- A narrow locked cover over the emergency releases of parcel latches, on the outside of a delivery robot.
- Datum: axis of its hinge, which lies level at the foot; lengths run upward.
- Opening: 52 mm wide, from 11 to 455 mm. A rail above it gives the lock's cam its hold.
- Beside it, parcel doors begin 51 mm either side of the centre line.
- Hinge: 58 mm wide, opens 100 degrees, bolted through two M4 studs at 45 mm, 30 apart, over a 4 mm brace.
- Lock: M18 body with flats 16 apart, at 443 mm. An M4 knob sits near it.
- Seal: 8 mm wide lip, working in a 7.5 mm gap between cover and frame.
- Rain, and hands that pry.
- 200 a year.

Rain and prying fingers call for a stiff edge that hides the seal. So the strip is a shallow pan, cut by laser from 1.5 mm 5052, bent and powder coated.

It is 70 mm wide and overlaps the opening by 9 mm a side, enough for the seal's outward lip to land on the frame, and stays 16 mm clear of the doors. The pan is 8.5 mm deep. Its lips end 0.5 mm short of the frame, so they shield the seal but never touch.

Three edges are bent. The hinge end stays open, because the 58 mm hinge takes nearly all of its width.

Two 4 mm holes at 45 mm take pressed-in studs, so no screw heads show outside. The lock's hole has two flats, 16.3 apart, which keep the lock from turning with its key. The knob's 4.5 mm hole is at 402 mm.

The model, in FreeCAD:

```python
"""Service strip, drawn about its hinge's axis: x runs upward to the free edge, y into the robot, z across."""

import math

import FreeCAD as App
import Part
from FreeCAD import Vector

SHEET = 1.5
DOOR_DEEP = 8.5
KNUCKLE_R = 4.5
DOOR_FACE = -2
STUD_HOLES = [(45, -15), (45, 15)]
STRIP_W = 70
STRIP_L = 464
KEY_AT = 443
PULL_AT = 402
KEY_LOCK_D = 18
KEY_LOCK_FLATS = 16
SIDES = (-1, 1)
X, Y, Z = Vector(1, 0, 0), Vector(0, 1, 0), Vector(0, 0, 1)


def flange(start, end, outward, up, thickness, length):
    """Bends a flange toward up from the plate's edge that runs from start to end on its up side; length is the straight part."""
    centre = start + up * thickness

    def on_bend(radius, angle):
        a = math.radians(angle)
        return centre + outward * (radius * math.sin(a)) - up * (radius * math.cos(a))

    inner = [on_bend(thickness, angle) for angle in (0, 45, 90)]
    outer = [on_bend(2 * thickness, angle) for angle in (90, 45, 0)]
    section = Part.Wire([
        Part.Arc(*inner).toShape(),
        Part.makeLine(inner[2], inner[2] + up * length),
        Part.makeLine(inner[2] + up * length, outer[0] + up * length),
        Part.makeLine(outer[0] + up * length, outer[0]),
        Part.Arc(*outer).toShape(),
        Part.makeLine(outer[2], inner[0]),
    ])
    return Part.Face(section).extrude(end - start)


DOOR_BACK = DOOR_FACE + SHEET


def door_pan(width, height, *holes):
    x0, x1, top, lip = KNUCKLE_R + 2 * SHEET, KNUCKLE_R + width - 2 * SHEET, height / 2 - 2 * SHEET, DOOR_DEEP - 2 * SHEET
    plate = Part.makeBox(x1 - x0, SHEET, 2 * top, Vector(x0, DOOR_FACE, -top))
    flanges = [flange(Vector(x1, DOOR_BACK, -top), Vector(x1, DOOR_BACK, top), X, Y, SHEET, lip)]
    for s in SIDES:
        flanges.append(flange(Vector(x0, DOOR_BACK, s * top), Vector(x1, DOOR_BACK, s * top), Z * s, Y, SHEET, lip))
    pan = plate.multiFuse(flanges).removeSplitter()
    for diameter, points in ((4, STUD_HOLES), *holes):
        for x, z in points:
            pan = pan.cut(Part.makeCylinder(diameter / 2, SHEET, Vector(x, DOOR_FACE, z), Y))
    return pan


def double_d(x, y, play=0):
    """The section of a cam lock's body, whose flats keep it from turning."""
    r = (KEY_LOCK_D + play) / 2
    flat = (KEY_LOCK_FLATS + play) / 2
    half = math.sqrt(r**2 - flat**2)
    a, b = Vector(x + half, y, -flat), Vector(x + half, y, flat)
    c, d = Vector(x - half, y, flat), Vector(x - half, y, -flat)
    return Part.Face(Part.Wire([
        Part.Arc(a, Vector(x + r, y, 0), b).toShape(),
        Part.makeLine(b, c),
        Part.Arc(c, Vector(x - r, y, 0), d).toShape(),
        Part.makeLine(d, a),
    ]))


strip = door_pan(STRIP_L, STRIP_W, (4.5, [(PULL_AT, 0)]))
strip = strip.cut(double_d(KEY_AT, DOOR_FACE, 0.3).extrude(Y * SHEET))

result = strip
Part.show(result)
```
